Design the hanger that carries one end of a pivot pin for a pallet truck's lift crank. The pin is 20 mm in diameter, lies crosswise, and its axis is 173.5 mm below the flat underside of the drive frame's steel floor. Hangers work in pairs, 82 mm apart inside, with the crank's boss between them.

The load on one hanger reaches 11 kN when the pallet is lopsided and the pump is at its relief pressure, and it acts mostly upward. The pin must not turn in the hanger: a 3 mm spring pin through its head, 13 mm above the axis, has to find a hold. Along the truck there is room for 70 mm ahead of the axis and 86 mm behind it. Each truck takes four, so 320 a year.

The load runs nearly straight up into the floor, so a flat plate on edge does the job: 12 mm S355, laser-cut and welded under the floor. It is 110 mm long at the weld and tapers to a 28 mm radius round the pin. The long root steadies it against fore-and-aft forces; the radius leaves 18 mm of steel round the bore.

The bore is 20 mm with a 0.5 mm lead-in at each face, which leaves 11 mm of bearing length: 11,000 N / (20 × 11) = 50 MPa, low for this steel. It is reamed in line with its partners after welding, because weld pull would otherwise put the bores out of line. A 3 mm hole 13 mm above the axis takes the spring pin. The outline is symmetrical, so one part serves all four places.

CAD program (FreeCAD, mm):

```python
"""Crank lug. Hangs the crank from the frame's floor

Drawn in the truck's own y and z: the forks point to +y from their heel at y = 0, and the ground is z = 0.
The underside of the frame's floor is at z = MOUNT_Z.
"""

import math
import FreeCAD as App
import Part
from FreeCAD import Vector

CRANK_PIVOT = (-350, 164)
PLATE_T = 12
PIN_D = 20
LOCK_D = 3
LOCK_R = 13
LOCK_UP = 90
MOUNT_Z = 337.5
X = Vector(1, 0, 0)


def polar(radius, angle):
    return radius * math.cos(math.radians(angle)), radius * math.sin(math.radians(angle))


def hull(circles):
    """The outline stretched round circles (y, z, radius), listed anticlockwise."""
    angles = []
    for (u0, v0, r0), (u1, v1, r1) in zip(circles, [*circles[1:], circles[0]]):
        angles.append(math.degrees(math.atan2(v1 - v0, u1 - u0) - math.acos((r0 - r1) / math.hypot(u1 - u0, v1 - v0))))
    arcs = []
    for i, (u, v, radius) in enumerate(circles):
        start = angles[i - 1]
        sweep = (angles[i] - start) % 360
        arcs.append([Vector(0, u, v) + Vector(0, *polar(radius, start + sweep * t)) for t in (0, 0.5, 1)])
    edges = []
    for arc, following in zip(arcs, [*arcs[1:], arcs[0]]):
        edges.append(Part.Arc(*arc).toShape())
        edges.append(Part.LineSegment(arc[2], following[0]).toShape())
    return Part.Face(Part.Wire(edges))


def holes(shape, d, points, span=(-60, 60)):
    for y, z in points:
        shape = shape.cut(Part.makeCylinder(d / 2, span[1] - span[0], Vector(span[0], y, z), X))
    return shape


def bores(shape, d, points, length):
    """Reamed holes that go along x through a wall, with a lead-in of 0.5 at both ends."""
    shape = holes(shape, d, points, (0, length))
    for x, radii in ((0, (d / 2 + 0.5, d / 2)), (length - 0.5, (d / 2, d / 2 + 0.5))):
        for y, z in points:
            shape = shape.cut(Part.makeCone(*radii, 0.5, Vector(x, y, z), X))
    return shape


def lock_at(pin, angle):
    """Where the spring pin stands that keeps a pin from turning."""
    return tuple(a + b for a, b in zip(pin, polar(LOCK_R, angle)))


y = CRANK_PIVOT[0]
part = hull([(*CRANK_PIVOT, 28), (y + 55, MOUNT_Z - 3, 3), (y - 55, MOUNT_Z - 3, 3)]).extrude(X * PLATE_T)
part = bores(part, PIN_D, [CRANK_PIVOT], PLATE_T)
part = holes(part, LOCK_D, [lock_at(CRANK_PIVOT, LOCK_UP)])

result = part
Part.show(result)
```
